- A blue headlight window for a toy that gets dropped; it also holds the lamp behind it.
- Datum: the lamp's axis, vertical, at the underside of its flange. x points outward, y to the rear.
- Lamp: 3 mm LED, 5.16 mm tall, with a flange 3.8 mm across and 1 mm thick, put in from below.
- Window in the body's 0.7 mm curved wall, corners in plan: (-6.5, -15.4), (-5.7, -15.8), (-3, -12.6), (3, -2.6), (6.4, 12.2), (5.5, 12.7), (-1, 2.2). The lens goes in from inside and follows that wall's surface.
- Along the window's outer edge, from y = -10 to y = 9, the body is thickened down to z = -0.2, so there is no room for a flange behind the wall there.
- Two 1.4 mm pins point down from the body at (-5.4, -5.6) and (0.6, 8.4). Their ends are melted into heads afterwards, whose upper faces lie at z = 6.2.
- Nothing may stand proud of the body.
- 200,000 a year.

The piece has to pass light, survive falls and hold an LED, so it is moulded in clear, blue-tinted polycarbonate, which is far less brittle than polystyrene.

The visible part fills the window with 0.15 mm of clearance and lies 0.3 mm below the body's surface, so nothing stands proud. A flange reaches up to 0.8 mm behind the wall on the inner side and at the tips, so the lens can't be pushed out through the window. It is 1.1 mm thick and follows the wall with 0.03 mm of play.

Two round tabs, about 3.8 mm across, carry 1.6 mm holes for the body's pins and give the melted heads a flat seat.

The lamp's socket is part of the lens. Its 3.1 mm bore takes the LED down to the flange, and solid plastic leads from the LED's tip to the window. The LED has 0.1 mm of play in the bore, so a drop of glue keeps it there. No separate lamp holder is needed.

The model, in build123d:

```python
"""Right lens, drawn in the whole toy's coordinates: the brief's datum lies at (16, -49, 22.6), and the axes point the same way."""

import functools
import math
from bisect import bisect
from itertools import accumulate
from build123d import *

WALL = 0.7  # of the PP mouldings
DRAFT, BORE_DRAFT = 1.0, 0.6
GAP = 0.15  # between mouldings that pass each other
SEAM_Z = 16
CHEEK = [(-85, 17.6, 20.6, 2), (-80, 18, 23.2, 2), (-72, 19, 27.6, 2), (-65, 20.4, 31, 2), (-51, 25.2, 34.7, 2), (-36, 31, 37.1, 2.05), (-19, 36.5, 38.4, 2.3)]
WINDOW = [(9.5, -64.4), (10.3, -64.8), (13, -61.6), (19, -51.6), (22.4, -36.8), (21.5, -36.3), (15, -46.8)]
LENS_SUNK, LENS_FLANGE, LENS_WALL, LENS_REAR, LENS_PLAY = 0.3, 0.8, 1.1, -35.9, 0.03
STAKES = [(10.6, -54.6), (16.6, -40.6)]
STAKE_Z = 28.8
STAKE_D = 1.4
STAKE_TAB = 3.9
HEADLAMP = (16, -49, 22.6)
LED_FLANGE_H = 1
LED_H = 5.16
LAMP_SEAT = 3.1


def lean(height, draft):
    return abs(height) * math.tan(math.radians(draft))


def inset(points, by):
    """An anticlockwise outline with its sides moved in, all alike or each by its own amount."""
    by = by if isinstance(by, list) else [by] * len(points)
    sides = [Vector(b[0] - a[0], b[1] - a[1]).normalized() for a, b in zip(points, points[1:] + points[:1])]
    moved = []
    for k, (x, y) in enumerate(points):
        a, b = sides[k - 1], sides[k]
        turn = a.X * b.Y - a.Y * b.X
        moved.append((x + (by[k - 1] * b.X - by[k] * a.X) / turn, y + (by[k - 1] * b.Y - by[k] * a.Y) / turn))
    return moved


def prism(points, z0, z1, draft=0, wall=0.0, at=None):
    """Narrows from z0 toward z1 by draft (one angle, or one a side); the outline holds at the height at."""
    drafts = draft if isinstance(draft, list) else [draft] * len(points)
    way, at = math.copysign(1, z1 - z0), z0 if at is None else at
    low, high = ([(x, y, z) for x, y in inset(points, [wall / math.cos(math.radians(d)) + way * (z - at) * math.tan(math.radians(d)) for d in drafts])] for z in (z0, z1))
    loops = [low, high] + [[low[k - 1], low[k], high[k], high[k - 1]] for k in range(len(points))]
    return Solid(Shell([Face(Wire.make_polygon(loop)) for loop in loops])).fix()


def block(x0, x1, y0, y1, z0, z1, draft=0):
    (x0, x1), (y0, y1) = sorted((x0, x1)), sorted((y0, y1))
    return prism([(x0, y0), (x1, y0), (x1, y1), (x0, y1)], z0, z1, draft)


def post(x, y, z0, z1, d, draft=BORE_DRAFT):
    """A boss or core pin, d across at z0, that narrows toward z1."""
    foot = Plane((x, y, z0), x_dir=(0, 1, 0), z_dir=(0, 0, z1 - z0))
    return Solid.make_cone(d / 2, d / 2 - lean(z1 - z0, draft), abs(z1 - z0), foot) if draft else Solid.make_cylinder(d / 2, abs(z1 - z0), foot)


def hole(x, y, z0, z1, d, lead=0.2):
    """A straight hole from z0 to z1, with a lead-in at z0."""
    return post(x, y, z0, z1, d, 0) + post(x, y, z0, z0 + math.copysign(lead, z1 - z0), d + 2 * lead, 45)


def eased(rows, count):
    """Rows at even steps of y, on curves that pass through the given ones and never overshoot them."""
    steps = [b[0] - a[0] for a, b in zip(rows, rows[1:])]
    rates = [[(v - u) / h for u, v in zip(a, b)] for a, b, h in zip(rows, rows[1:], steps)]
    slopes = [rates[0], *([2 * p * q / (p + q) if p * q > 0 else 0 for p, q in zip(a, b)] for a, b in zip(rates, rates[1:])), rates[-1]]
    out = []
    for i in range(count):
        y = rows[0][0] + i * sum(steps) / (count - 1)
        k = min(bisect([r[0] for r in rows], y), len(steps)) - 1
        t, h = (y - rows[k][0]) / steps[k], steps[k]
        out.append([(1 + 2 * t) * (1 - t) ** 2 * a + t * (1 - t) ** 2 * h * p + t * t * (3 - 2 * t) * b + t * t * (t - 1) * h * q
                    for a, b, p, q in zip(rows[k], rows[k + 1], slopes[k], slopes[k + 1])])
    return out


def arch(y, half, foot, crown, fullness):
    """A section across the body: 2 is half an ellipse, 5 nearly square. Its sides lean in from the foot."""
    high, slope = crown - foot, lean(crown - foot, 2 * DRAFT)
    turns = [k * math.pi / 400 for k in range(401)]
    rise = [math.sin(t) ** (2 / fullness) if 0 < k < 400 else 0 for k, t in enumerate(turns)]
    fine = [Vector((half - slope * r) * math.copysign(abs(math.cos(t)) ** (2 / fullness), math.cos(t)), y, foot + high * r) for t, r in zip(turns, rise)]
    run = [0, *accumulate((b - a).length for a, b in zip(fine, fine[1:]))]
    spots = [(bisect(run, s := run[-1] * k / 14) - 1, s) for k in range(1, 14)]
    points = [fine[0], *(fine[i] + (fine[i + 1] - fine[i]) * ((s - run[i]) / (run[i + 1] - run[i])) for i, s in spots), fine[-1]]
    ways = [Vector(-slope, 0, way * high).normalized() * (run[-1] / 14) for way in (1, -1)]
    return Wire([Edge.make_spline(points, ways, parameters=list(range(15)), scale=False), Edge.make_line(fine[-1], fine[0])])


def vault(rows, wall=0.0, count=30):
    """A smooth solid along y through rows of y, half width, foot, crown and fullness; with wall, what lies so far inside it."""
    rows, wires = eased(rows, count), []
    for k, (y, half, foot, crown, fullness) in enumerate(rows):
        a, b = rows[max(k - 1, 0)], rows[min(k + 1, count - 1)]
        steep = [math.hypot(1, (b[i] - a[i]) / (b[0] - a[0])) for i in (1, 3)]
        way = math.copysign(1, crown - foot)
        wires.append(arch(y, half - wall * steep[0], foot - way * max(wall, 0), crown - way * wall * steep[1], fullness))
    return Solid.make_loft(wires)


@functools.cache
def cheek(wall):
    return vault([(y, half, SEAM_Z, crown, n) for y, half, crown, n in CHEEK], wall, 14)


@functools.cache
def make_right_lens():
    x, y, z = HEADLAMP
    seat = WALL + LENS_PLAY
    with BuildPart() as lens:
        add(cheek(seat) & prism(inset(WINDOW, [-LENS_FLANGE] + 3 * [GAP] + 3 * [-LENS_FLANGE]), 22, 40))  # flange on the inner side and at the tips
        add(block(0, 30, -70, LENS_REAR, 20, 40), mode=Mode.INTERSECT)
        add(cheek(LENS_SUNK) & prism(inset(WINDOW, GAP), 22, 40))
        add(cheek(seat + LENS_WALL), mode=Mode.SUBTRACT)
        add(cheek(seat + LENS_WALL / 2) & post(x, y, 36, z + LED_FLANGE_H, LAMP_SEAT + 2 * LENS_WALL + 0.15))  # lamp's socket
        add([cheek(seat) & post(*spot, 36, STAKE_Z, STAKE_TAB) for spot in STAKES])  # tabs for the stakes
        add([post(*spot, STAKE_Z, 36, STAKE_D + 0.2, 0) for spot in STAKES], mode=Mode.SUBTRACT)
        add(hole(x, y, z + LED_FLANGE_H, z + LED_H + GAP, LAMP_SEAT, GAP), mode=Mode.SUBTRACT)
    return lens.part


result = make_right_lens()
```
